The belt drive of a robot's elbow runs in an open tray on the right side of the upper arm. It needs a cover that fitters can take off, 400 a year.

Origin: the elbow axis on the tray's milled rim; x forward, z along the arm, away from the shoulder. The rim's outline is drawn round three circles: radius 75 at (0, 0), 40 at (−35, −187) and 42 at (−20, −177). M4 threads lie at (8.9, 66.4), (63.6, −21.2), (31.9, −124.3), (−38, −218.9), (−67, −107) and (−66.8, 4.8). A foam gasket is squeezed to 1 mm on the rim.

The large wheel turns at the origin, belt radius 33 mm, and its screws stand 21.5 mm above the rim. The motor's pulley, 27.4 mm in radius, turns at (−30, −172), and the shaft through it ends 20 mm above the rim. Outside, a cable clip is glued on at (−52, −54), and a badge needs a place. Dry hall, IP40.

A deep, rounded shell with six screw wells is a natural moulding, and 400 a year carry the cost of a straight-pull tool. ABS takes knocks and the clip's adhesive, and comes out in the arm's colour.

The cover follows the rim, 150 × 302 mm. Its flat top lies 26 mm above the casting and the wall is 3 mm, so the inside is at 23 mm, 1.5 mm over the wheel's screws. The edge curves over within about 15 mm of the outline, which leaves the pulley clear and the clip's place flat. All sides are drafted for a straight pull.

M4 heads sink into wells with a 3 mm floor. Steel sleeves, 6 mm across and 4 mm long, pass through floor and gasket, so the screws clamp on metal and the foam keeps its 1 mm. An oblong pad, about 42 × 15 mm and 1 mm proud, takes the badge.

The model, in CadQuery:

```python
"""Right arm cover.

The origin here is the shoulder axis, in the arm's middle plane; the brief's origin lies at (0, -104, 485). The outside faces -y.
"""

import math
import cadquery as cq

UPPER_ARM = 485
DRAFT = 1.5
COVER_WALL = 3
GASKET = 1
HEAD = 7
SLEEVE = 6  # outer diameter of the steel sleeves under the cover's screws

ARM_FACE = 104
ARM_OVER = 130
ARM_COVER = [(0, UPPER_ARM, 75), (-35, 298, 40), (-20, 308, 42)]
BADGE_AT, BADGE, BADGE_LEAN = (17, 409), (44, 17), 72


def tangent(a, b):
    """The angle of the outward normal of the line that runs from one circle (u, v, radius) of an outline to the next."""
    du, dv = b[0] - a[0], b[1] - a[1]
    return math.degrees(math.atan2(dv, du) - math.acos((a[2] - b[2]) / math.hypot(du, dv)))


def on_circle(circle, inset, degrees):
    u, v, r = circle
    t = math.radians(degrees)
    return u + (r - inset) * math.cos(t), v + (r - inset) * math.sin(t)


def outline(circles, level, inset=0.0):
    """A closed run of arcs and tangents round the circles, drawn in by inset. Levels are -y."""
    normals = [tangent(a, b) for a, b in zip(circles, circles[1:] + circles[:1])]
    path = cq.Workplane("XZ", origin=(0, -level, 0)).moveTo(*on_circle(circles[0], inset, normals[-1]))
    for k, circle in enumerate(circles):
        come, go = normals[k - 1], normals[k]
        sweep = (go - come) % 360
        onward = circles[(k + 1) % len(circles)]
        path = path.threePointArc(
            on_circle(circle, inset, come + sweep / 2), on_circle(circle, inset, go)
        ).lineTo(*on_circle(onward, inset, go))
    return path.close().val()


def pillow(circles, low, high, edge, power=3.5, wall=0.0, past=0.0):
    """The outline at level low, crowned over to a flat at level high. With wall: the room inside, which starts past below it."""
    least, rise, lean = 0.35, high - low, math.tan(math.radians(DRAFT))
    top = (1 - least**power) ** (1 / power)
    shares = [top * (1 - (1 - k / 200) ** 2) for k in range(201)]
    fine = [cq.Vector(edge * (1 - (1 - s**power) ** (1 / power)) + lean * rise * s, rise * s / top) for s in shares]
    run = [0.0]
    for a, b in zip(fine, fine[1:]):
        run.append(run[-1] + (b - a).Length)
    wires = []
    for k in range(10):
        i = min(range(201), key=lambda n: abs(run[n] - run[-1] * k / 9))
        along = (fine[min(i + 1, 200)] - fine[max(i - 1, 0)]).normalized()
        level = -past if k == 0 else rise - wall if k == 9 else fine[i].y - wall * along.x
        wires.append(outline(circles, low + level, fine[i].x + wall * along.y))
    return cq.Workplane(obj=cq.Solid.makeLoft(wires))


# screws (x, z), on the line that runs 8 inside the outline
ARM_RIM = [(8.9, 551.4), (63.6, 463.8), (31.8, 360.7), (-38, 266.1), (-67, 378), (-66.8, 489.8)]
WELL_FLOOR = 3

rim = ARM_FACE + GASKET

# badge
shrink = 2 * 3.5 * math.tan(math.radians(20))
badge = (
    cq.Workplane("XZ", origin=(BADGE_AT[0], -(ARM_OVER - 2.5), BADGE_AT[1]))
    .slot2D(BADGE[0], BADGE[1], BADGE_LEAN)
    .workplane(offset=3.5)
    .slot2D(BADGE[0] - shrink, BADGE[1] - shrink, BADGE_LEAN)
    .loft(ruled=True)
)

# screw wells, and the bosses round them
r = HEAD / 2 + 0.5
well = (
    cq.Workplane("XZ")
    .polyline([(0, -2), (SLEEVE / 2, -2), (SLEEVE / 2, WELL_FLOOR), (r, WELL_FLOOR), (r + 0.6, 45), (0, 45)])
    .close()
    .revolve(360, (0, 0, 0), (0, 1, 0))
    .val()
)
boss = cq.Solid.makeCone(r + 2.2, r + 2.2 + 47 * math.tan(math.radians(1)), 47, cq.Vector(0, 0, -2))
screws = cq.Workplane("XZ", origin=(0, -rim, 0)).pushPoints(ARM_RIM)
wells = screws.eachpoint(lambda loc: well.moved(loc), True)
bosses = screws.eachpoint(lambda loc: boss.moved(loc), True)

outside = pillow(ARM_COVER, rim, ARM_OVER, 22, 3.2).union(badge).cut(wells)
room = pillow(ARM_COVER, rim, ARM_OVER, 22, 3.2, COVER_WALL, past=0.5).cut(bosses)

result = outside.cut(room)
```
